Between the key board and the overlay of a bench reagent dispenser's control panel goes one thin layer, 500 a year. It sets their distance and closes the display's window against water and 70 % ethanol. Positions are x/y in mm from the panel's centre.

- Board and overlay are both 99 x 157 with 3 mm corners, in a recess 0.3 larger on each side.
- Snap domes on the board are 0.45 high. The overlay's keys are hollow underneath by 0.25, and sink 0.35 when pressed.
- Raised keys: a row from -36.5/-15.5 to 36.5/-5.5, and a group from -26/-64.5 to 38/-23.5. The group's highest point is the tip of an arrow at x -5.5; its other keys end at y -28.
- Both neighbours have a 74 x 56 opening centred at 0/28.5, with the display behind it. The picture must stay readable.

The domes fix the thickness: 0.45 mm of dome less 0.25 mm of hollow leaves 0.2 mm. That must include the adhesive that bonds the layer to board and overlay and makes the seal. So I take clear PET foil of 0.1 mm with 0.05 mm of acrylic transfer tape on each face, which the model shows as one solid, and cut it by laser, which needs no cutting die for 500 a year. Both tapes get the 74 x 56 mm window cut out before they go on the foil, so that no adhesive lies over the picture.

The foil has the full 99 x 157 mm outline and runs unbroken across the display. There it is the window itself, so liquid on the panel finds no edge to creep under within the picture.

Round the keys it is cut away. One opening, 80 x 18 mm, frees the row, and one of 69 x 43 mm frees the group. Each keeps at least 2.5 mm round its keys, so the overlay can sink at their edges as well as over the domes.

A 3 mm web parts the openings. It is broken for 20 mm at the arrow whose tip would otherwise lie on it. Between the row's opening and the window, 3.5 mm of foil remains to seal against the overlay.

The model, in build123d:

```python
"""Key spacer. Clear foil that runs unbroken over the display as its window, and leaves the overlay free to sink round each group of keys."""

from build123d import *

CUT = Mode.SUBTRACT
KEYPAD_W = 99
KEYPAD_L = 157
SPACER_T = 0.2
OK_KEY = (-5.5, -44)
RUN_KEYS = [(30.5, -35.5), (30.5, -53.5)]


def rect(x0, x1, y0, y1, r=0, mode=Mode.ADD):
    with Locations(((x0 + x1) / 2, (y0 + y1) / 2)):
        RectangleRounded(x1 - x0, y1 - y0, r, mode=mode) if r else Rectangle(x1 - x0, y1 - y0, mode=mode)


with BuildPart() as spacer:
    with BuildSketch():
        RectangleRounded(KEYPAD_W, KEYPAD_L, 3)
        rect(-40, 40, -21, -3, 3, CUT)
        rect(OK_KEY[0] - 23, RUN_KEYS[0][0] + 10, OK_KEY[1] - 23, -24, 8, CUT)
        rect(OK_KEY[0] - 10, OK_KEY[0] + 10, -25, -20, mode=CUT)
    extrude(amount=SPACER_T)

result = spacer.part
```
